- Closes a drone's battery case for good, over a lithium cell and its charger.
- Datum: middle of the case's front end, at the rim of the tray; y toward the rear, z up; mm.
- Tray: 33 x 72.5 outside, corner radius 1.6, walls 0.9, flame-retardant ABS. Its end walls are open at the middle up to the rim: 13 wide in front for the battery's socket, 9.7 wide behind for the USB port. Both of these reach up to z -0.3. Its floor has six slots, 3.4 x 1.2, under the charger.
- Above: the aircraft's deck at z 1.2. The case slides under it and must not rub.
- Below: the cell's top at z -4.9. The charger's board is 22 x 11, middle at y 65.7, top at z -3.5. It must not lift when a cable is plugged in, and its heat must get out.
- Users carry spare batteries loose in a bag.
- Yearly need: 200,000.

With 1.2 mm between the rim and the deck, the lid can only be a flat plate. I make it 0.9 mm thick, which leaves 0.3 mm to slide. It is moulded in the same flame-retardant ABS as the tray, so the two can be welded into a case that a user can't open. For ultrasonic welding, the usual way at 200,000 a year, the lid has a ridge to melt: flat on flat, the weld would be patchy. The ridge runs over the middle of the tray's walls, 0.3 mm high and 0.35 mm wide at its foot, broken at the round corners and where the end walls are open. Melted across the 0.9 mm rim, the ridge is about 0.06 mm thick, which still leaves 0.24 mm to slide.

Ten tongues, each 6 mm long and 1.2 deep, stand 0.1 mm inside the tray's walls and keep the lid from moving while it is welded. They are short, so they cost little plastic and don't draw the plate out of flat. Six stand along the side walls. With these alone the lid could slip about 0.7 mm lengthwise, either way, before they met the tray's round corners, and that would carry the ridge off the end walls. So the other four stand at the end walls, at x ±11, where they clear the socket and the port.

Two pegs reach down to 0.3 mm above the charger's board, or 0.36 mm once the ridge has melted, at x ±8, and keep it from lifting when a cable is levered in the port. Twelve slots, 3.4 x 0.6 mm at a pitch of 1.3 mm, lie over the charger and let its heat out. A paper clip, of wire 0.8 to 1 mm thick, would get through slots 1.2 mm wide and could short the charger, which is wired to the cell. These keep it out, and have as much open area as six of the wide ones.

I ask two things of the tray's designer, and only with both is the case safe loose in a bag. The tray's floor needs the same twelve slots in place of its six wide ones, or a clip still gets in from below. And pins and staples pass even the narrow slots, as a thin clip passes the port's round upper corners, where up to 0.95 mm stays open. Against these, the charger needs an insulating silicone coat, 0.1 to 0.2 mm thick, once its wires are soldered on. Its port stays bare, and so do the places where it rests on the tray and is glued: glue doesn't hold on silicone, and a coat there would lift the board toward the pegs. On top, the coat leaves at least 0.16 mm under them when the lid is welded.

The part in build123d (millimetres):

```python
"""Battery lid, drawn where it stands in the aircraft: the brief's datum lies at (0, 57, 30.6)."""

import math
from functools import cache
from build123d import *

CASE_WALL = 0.9
PIN_DRAFT = 0.6  # bosses, ribs and bores
GAP = 0.1  # on each side, between mouldings that sit in each other
SLIP = 0.3  # across a pocket for a bought part
PACK_X = 16.5
PACK_Y0 = 57
PACK_Y1 = 129.5
PACK_Z1 = 30.6
CELL_Y = 89.3
CHARGER_W = 22
CHARGER_L = 11
CHARGER_T = 1
CHARGER_Y = 122.7
CHARGER_Z = 26.1
PACK_CORNER = 1.6
PACK_VENT, PACK_VENT_PITCH = (0.6, 3.4), 1.3  # narrower than a paper clip's wire
RIDGE_W, RIDGE_H = 0.35, 0.3  # the ridge that melts in welding: width at its foot, height
SOCKET_BREAK, PORT_BREAK = 14, 10.7  # in the ridge, 1 mm wider than the openings in the tray's end walls


def corners(outline):
    """Each corner (x, y) or (x, y, radius), counter-clockwise: its place, its radius, and the ways in and out."""
    if sum(a[0] * b[1] - a[1] * b[0] for a, b in zip(outline, [*outline[1:], outline[0]])) < 0:
        outline = outline[::-1]
    points = [Vector(*c[:2]) for c in outline]
    for k, (point, corner) in enumerate(zip(points, outline)):
        yield point, (*corner, 0)[2], (point - points[k - 1]).normalized(), (points[(k + 1) % len(points)] - point).normalized()


def contour(outline, z=0.0):
    """The outline as lines and arcs at height z."""
    turns = []
    for point, radius, come, go in corners(outline):
        point, half = point + Vector(0, 0, z), math.radians(come.get_angle(go)) / 2
        reach = radius * math.tan(half)
        turns.append((point - come * reach, point + (go - come).normalized() * radius * (1 / math.cos(half) - 1) if radius else None, point + go * reach))
    edges = []
    for (start, middle, end), following in zip(turns, [*turns[1:], turns[0]]):
        if middle is not None:
            edges.append(Edge.make_three_point_arc(start, middle, end))
        edges.append(Edge.make_line(end, following[0]))
    return Wire(edges)


def prism(outline, z0, z1, draft=0.0, base=None):
    """The outline drawn from z0 to z1, narrowing toward z1; it has its own size at z0, or at base."""
    solid = Solid.extrude(Face(contour(outline, z0)), (0, 0, z1 - z0))
    if not draft:
        return solid
    sides = [face for face in solid.faces() if abs(face.normal_at().Z) < 0.5]
    return solid.draft(sides, Plane((0, 0, z0 if base is None else base), z_dir=(0, 0, z1 - z0)), draft)


def oblong(x, y, across, along, radius=0.0):
    return [(x + i * across / 2, y + j * along / 2, radius) for i, j in ((-1, -1), (1, -1), (1, 1), (-1, 1))]


def post(at, root, tip, d, draft=PIN_DRAFT):
    """An upright boss or core pin, d across at its tip."""
    plane, high = Plane((*at[:2], root), z_dir=(0, 0, math.copysign(1, tip - root))), abs(tip - root)
    return Solid.make_cone(d / 2 + high * math.tan(math.radians(draft)), d / 2, high, plane) if draft else Solid.make_cylinder(d / 2, high, plane)


def rib(x, y, across, along, root, tip):
    return prism(oblong(x, y, across, along), root, tip, PIN_DRAFT, base=tip)


def both(*solids):
    """Features of the +x side, and their twins."""
    return [s for solid in solids for s in (solid, solid.mirror(Plane.YZ))]


PACK = oblong(0, (PACK_Y0 + PACK_Y1) / 2, 2 * PACK_X, PACK_Y1 - PACK_Y0, PACK_CORNER)


def ridge(middle, start, end):
    """A length of the weld's ridge, drawn upright in a plane across it."""
    return prism([(middle - RIDGE_W / 2, PACK_Z1), (middle, PACK_Z1 - RIDGE_H), (middle + RIDGE_W / 2, PACK_Z1)], start, end)


def pack_vents(z):
    """The slots over the charger, drawn at height z; the tray's floor is to have the same ones under it."""
    with BuildSketch(Plane.XY.offset(z)) as vents:
        with Locations((0, CHARGER_Y - CHARGER_L / 2 + 2.3)):
            with GridLocations(PACK_VENT_PITCH, 0, 12, 1):
                SlotOverall(*PACK_VENT[::-1], rotation=90)
    return vents.sketch


@cache
def make_battery_lid():
    with BuildPart() as lid:
        add(prism(PACK, PACK_Z1, PACK_Z1 + CASE_WALL))
        # The ridge over the middle of the tray's side and end walls, which melts into their rim
        add(both(Plane.XZ * ridge(PACK_X - CASE_WALL / 2, PACK_CORNER - PACK_Y1, -PACK_CORNER - PACK_Y0),
                 Plane.YZ * ridge(PACK_Y0 + CASE_WALL / 2, SOCKET_BREAK / 2, PACK_X - PACK_CORNER),
                 Plane.YZ * ridge(PACK_Y1 - CASE_WALL / 2, PORT_BREAK / 2, PACK_X - PACK_CORNER)))
        # Tongues at the side and end walls that locate it for welding, and two pegs that keep the charger down
        add(both(*(rib(PACK_X - 1.5 * CASE_WALL - GAP, y, CASE_WALL, 6, PACK_Z1, PACK_Z1 - 1.2) for y in (PACK_Y0 + 5, CELL_Y, PACK_Y1 - 5)),
                 *(rib(11, y, 6, CASE_WALL, PACK_Z1, PACK_Z1 - 1.2) for y in (PACK_Y0 + 1.5 * CASE_WALL + GAP, PACK_Y1 - 1.5 * CASE_WALL - GAP)),
                 post((CHARGER_W / 2 - 3, CHARGER_Y + 2), PACK_Z1, CHARGER_Z + CHARGER_T + SLIP, 1.6)))
        extrude(pack_vents(PACK_Z1), amount=CASE_WALL, mode=Mode.SUBTRACT)
    return lid.part


result = make_battery_lid()
```
